A robot's turret may turn a full circle, so its end stop has to move: a lug on the turret pushes this part along a channel until it meets a crash buffer. Heights are from the channel's floor.

- Channel: 62.5 mm wide and 46 high inside. Its roof ends at 60 mm and has a slot 40 mm wide.
- Lug: from 69 to 95 mm high. It comes from either side on an arc about the turret's axis, 348 mm from the channel's centreline, so its angle changes during the push.
- The turret's skirt passes 26 mm from the centreline, above 64 mm.
- Buffers: 60 × 44 mm faces, 224 mm apart; the part needs at least 74 mm of free travel each way.
- A buffer crushes at 80 kN; with friction the lug pushes with 100 kN.
- It must survive a crash and slide freely afterwards. 300 a year.

The push lands high and the buffer sits low, so the part is a broad foot with a finger. The foot is 70 × 62 × 45.5 mm. It covers the whole buffer face, and its length stops it from tipping in the channel, where it has 0.5 mm of play. It leaves 77 mm of travel each way.

The finger is 40 mm thick along the push and 36 mm wide, which clears the slot by 2 mm a side and the skirt by 8 mm. It ends at 93 mm, so it overlaps the lug by 24 mm. The load acts about 35 mm above the foot: 100 kN × 35 mm on a section modulus near 8,000 mm³ gives about 440 MPa. Mild steel would bend, so I mill it from 42CrMo4, hardened and tempered to 36 HRC.

Both pushed sides are crowned to a 50 mm radius, so the lug never bears on an edge while a buffer crushes: its face is then within 12° of square. In the free travel before that it comes at up to 37° and pushes on a corner rounded to 6 mm, but only against the foot's friction. A 2 mm fillet eases the root.

The part in FreeCAD (millimetres):

```python
"""Stop dog."""

import math

import FreeCAD as App
import Part
from FreeCAD import Vector

foot = (70, 62)
high = 45.5
finger = (40, 36)
crown = 50
corner = 6
root = 2
top = 93


def blend(casting, shape, radius):
    """Adds a shape to the casting, with a fillet where they meet."""
    fused = casting.fuse(shape).removeSplitter()
    seam = []
    for e in fused.Edges:
        middle = Part.Vertex(e.valueAt((e.FirstParameter + e.LastParameter) / 2))
        if all(s.Shells[0].distToShape(middle)[0] < 1e-4 for s in (casting, shape)):
            seam.append(e)
    return fused.makeFillet(radius, seam)


def prism(outline, z0, z1):
    return outline.translated(Vector(0, 0, z0)).extrude(Vector(0, 0, z1 - z0))


def finger_outline():
    """Crowned on both sides that meet the turret's lug."""
    thick, wide = finger
    y = wide / 2
    x = math.sqrt(crown**2 - y**2) - (crown - thick / 2)
    return Part.Face(Part.Wire([
        Part.LineSegment(Vector(-x, -y, 0), Vector(x, -y, 0)).toShape(),
        Part.Arc(Vector(x, -y, 0), Vector(thick / 2, 0, 0), Vector(x, y, 0)).toShape(),
        Part.LineSegment(Vector(x, y, 0), Vector(-x, y, 0)).toShape(),
        Part.Arc(Vector(-x, y, 0), Vector(-thick / 2, 0, 0), Vector(-x, -y, 0)).toShape(),
    ]))


dog = Part.makeBox(foot[0], foot[1], high, Vector(-foot[0] / 2, -foot[1] / 2, 0))

post = prism(finger_outline(), high / 2, top)
post = post.makeFillet(corner, [e for e in post.Edges if e.BoundBox.ZLength > 1])

dog = blend(dog, post, root)

result = dog
Part.show(result)
```
